This ring carries the 24 magnets of an axial flux motor and closes the flux behind them. The magnets, glued to one face with north and south in turn, cover radii 40 to 49 mm and put about 0.7 T, averaged over a pole, into the ring. Its other face and its bore seat on a customer's 77 mm hub, and 2.05 mm of axial room is free between hub face and magnets, of which the glue takes 0.05 mm. It turns at up to 2,571 rpm, passes on 1.13 N m and is pulled toward the stator with 42 N across a gap of 0.66 mm that must stay even. It runs uncovered in air from -50 to 70 °C; 500 are made a year.

Flux sets the section. Half a pole is 5.8 mm long at mid-track and 9 mm wide, so a ring 12.5 mm wide and 2 mm thick carries 0.7 × 5.8 × 9 / (12.5 × 2) = 1.5 T. At 1.5 mm it would carry 1.95 T and saturate, while 2 mm still fits the axial room.

Mild steel S235 carries this flux and is cheap. The field in the ring hardly changes as it turns with its magnets, so it needs no laminating. Nickel plating protects it in open air.

The ring is 102 mm outside, which leaves 2 mm beyond the magnets and 1.5 mm inside them. It is turned from tube, with bore and rim in one chucking so that they run true to each other. The bore is held to H7 for the hub. Both faces are then ground, because any taper would show directly in the 0.66 mm gap. Chamfers of 0.3 mm on all four edges help it onto the hub and remove burrs.

The model, in build123d:

```python
"""Rotor ring. Closes the flux behind the magnets; its back and bore seat on the host's hub."""

from build123d import *

BORE = 77
RING_D = 102
RING_T = 2
RING_CHAMFER = 0.3

with BuildPart() as ring:
    with BuildSketch():
        Circle(RING_D / 2)
        Circle(BORE / 2, mode=Mode.SUBTRACT)
    extrude(amount=RING_T)
    chamfer(ring.edges().filter_by(GeomType.CIRCLE), RING_CHAMFER)

result = ring.part
```
